The lid closes a drone's slide-in battery and hangs it, 17 g in all, under the airframe. In mm: x left, y back, z up from the ground.
- Tub: top edge z 20.75; 25.6 wide from y −4.6 to 46.4, nose 21.6 wide to −8.1, tail narrowing to 13.2 at 52.4. Posts cored ø0.9 at (±7.9, 0) and (±7, 46.3).
- Bay: roof z 24, sides x ±11.3, front y −8.3. Behind y 43.6 it widens to x ±15.6 and is open at the tail. The airframe's underside beside it is at z 22.
- Lugs on the bay's sides: x 10.2 to 11.3, z 22 to 22.7, 8 long, ending at y 12.6, 27.6 and 42.6. The top of each slopes down by 0.35 over its rear 2 mm.
- Fixed connector: x −8.2 to −0.4, its housing reaching back to y −7.4 and its blades, at z 19.2 to 21.6, to y −4.8.
- Charging socket: opens upward at x 4.1, y −5.5, 8 wide.
- Foam on the cell, top z 16.9, 8 thick when free, needs squeezing to 6.
- Parcel shock 100 g; 200,000 a year.

At 100 g the pack pulls down with 17 N, and six lugs must carry it. A rail along each side of the lid, 1.05 mm thick, overlaps them by 0.95 mm with 0.1 mm of play. Over the 36 mm of lug that is level it bends with only about 1.7 MPa, so moulding sets its thickness, not strength. The front ends taper from the side and from below, so the pack finds its way in blind.

Between the rails the lid rises into the bay to z 23.85, just under the roof. Its underside at z 22.9 squeezes the foam to 6 mm. Screw heads sit in 2.5 mm recesses, 0.2 mm below the top, so they cannot scrape the roof.

The nose is notched for the connector. The charging socket opens through the top, which is free once the pack is out. This opening runs into the notch, so a nose wall left in front of the socket would be a finger 8.3 mm long, 1 mm thick and 3.1 mm high, held at its outer end only. About 2.5 N at its tip would bring it to some 40 MPa, where ABS yields, so a charging plug that is levered could break it. The opening is therefore carried forward through the nose wall, from x −0.1 to 8.3 and down to the seam at z 20.75, and no finger is left. The lid is injection moulded in ABS, and a slide on each side forms the groove under the rail.

The part in CadQuery (millimetres):

```python
"""Battery lid."""

import cadquery as cq

WALL = 1.0
LEAD_IN = 0.3  # chamfer on what enters a bore or seat
SCREW_HEAD_H = 1.0
CLEAR = 1.4
COUNTERBORE = 2.5
UNDER_Z = 22
TAIL_X = 7
TAIL_Y = 53
BUMP_D = 4
FIT = 0.15
BAY_X = 11.3
BAY_Z = 24
BAY_REAR_Y = 42.6
LUG_H = 0.7
RAIL_RAMP = 0.6
RAMP_L = 2
PLUG_BEVEL = 0.9
PACK_X = 12.8
PACK_SEAM_Z = 20.75
PACK_Y = -4.6
PACK_CORNER_Y = 46.4
PLUG_X = 10.8
PLUG_Y = -8.1
DECK_X = 10
PACK_SCREWS = [(s * x, y) for x, y in ((7.9, 0), (7, 46.3)) for s in (1, -1)]
PACK_BOARD_Y = -4.1
USB_X = 4.1
CONNECTOR_X = -4.3
CONNECTOR_W = 7.8
NOTCH_X = [CONNECTOR_X + s * (CONNECTOR_W / 2 + 0.4) for s in (-1, 1)]


def both_sides(points):
    """A closed outline from its +x half."""
    return [*points, *[(-x, y) for x, y in reversed(points)]]


PACK_TOP_Z, PACK_SEAT_Z = BAY_Z - FIT, BAY_Z - FIT - SCREW_HEAD_H - 0.2
RAIL_Z = UNDER_Z + LUG_H + 0.1


def prism(points, z0, z1):
    """A plan (x, y) drawn up from z0 to z1."""
    return cq.Workplane("XY", origin=(0, 0, z0)).polyline(points).close().extrude(z1 - z0)


def block(x0, x1, y0, y1, z0, z1):
    """A pocket of these sizes."""
    return cq.Workplane("XY", origin=(x0, y0, z0)).box(x1 - x0, y1 - y0, z1 - z0, centered=False)


def pack_tail(inset):
    """The +x half of the pack's rear corners."""
    return [(PACK_X - inset, PACK_CORNER_Y - inset * 0.5), (TAIL_X - 0.4 - inset * 0.5, TAIL_Y - 0.6 - inset)]


def lid_deck(inset=0.0):
    """The raised middle of the lid, which runs in the bay, and its full-width tail."""
    plan = both_sides([
        (DECK_X - inset - LEAD_IN, PLUG_Y + inset),
        (DECK_X - inset, PLUG_Y + inset + LEAD_IN),
        (DECK_X - inset, BAY_REAR_Y + 1.2 + inset),
        (PACK_X - inset, BAY_REAR_Y + 1.2 + inset),
        *pack_tail(inset),
    ])
    return prism(plan, PACK_SEAM_Z - inset, PACK_TOP_Z - inset * 0.95)


def pack_rail():
    """Runs on the bay's lugs; its front end is tapered from the side and from below."""
    start, end, edge = PLUG_Y + LEAD_IN, BAY_REAR_Y + 1.5, BAY_X - FIT
    plan = [(DECK_X - 0.2, start), (DECK_X, start), (edge, start + RAMP_L), (edge, end), (DECK_X - 0.2, end)]
    side_view = (
        cq.Workplane("YZ")
        .polyline([(start, RAIL_Z + RAIL_RAMP), (start + RAMP_L + 1, RAIL_Z), (end, RAIL_Z), (end, BAY_Z), (start, BAY_Z)])
        .close()
        .extrude(20, both=True)
    )
    return prism(plan, RAIL_Z, PACK_TOP_Z).intersect(side_view)


plate = both_sides([
    (PLUG_X - PLUG_BEVEL, PLUG_Y),
    (PLUG_X, PLUG_Y + PLUG_BEVEL),
    (PLUG_X, PACK_Y),
    (PACK_X, PACK_Y),
    *pack_tail(0),
])
rail = pack_rail()
bumps = (
    cq.Workplane("XY", origin=(0, 0, PACK_SEAM_Z))
    .pushPoints(PACK_SCREWS)
    .circle(BUMP_D / 2)
    .extrude(PACK_TOP_Z - 0.5 - PACK_SEAM_Z)
)

lid = (
    prism(plate, PACK_SEAM_Z, PACK_SEAM_Z + WALL)
    .union(lid_deck())
    .union(rail)
    .union(rail.mirror("YZ"))
    .cut(lid_deck(WALL))
    .union(bumps)
)
lid = (
    lid.copyWorkplane(cq.Workplane("XY", origin=(0, 0, PACK_TOP_Z)))
    .pushPoints(PACK_SCREWS)
    .cboreHole(CLEAR, COUNTERBORE, PACK_TOP_Z - PACK_SEAT_Z)
)
lid = lid.cut(block(*NOTCH_X, PLUG_Y - 1, PLUG_Y + WALL + 0.1, PACK_SEAM_Z - 1, BAY_Z))
# micro USB B charging socket; open through the nose wall too, which the notch would leave as a weak finger
lid = lid.cut(block(USB_X - 4.2, USB_X + 4.2, PLUG_Y - 1, PACK_BOARD_Y + 0.3, PACK_SEAM_Z - 1, BAY_Z))

result = lid
```
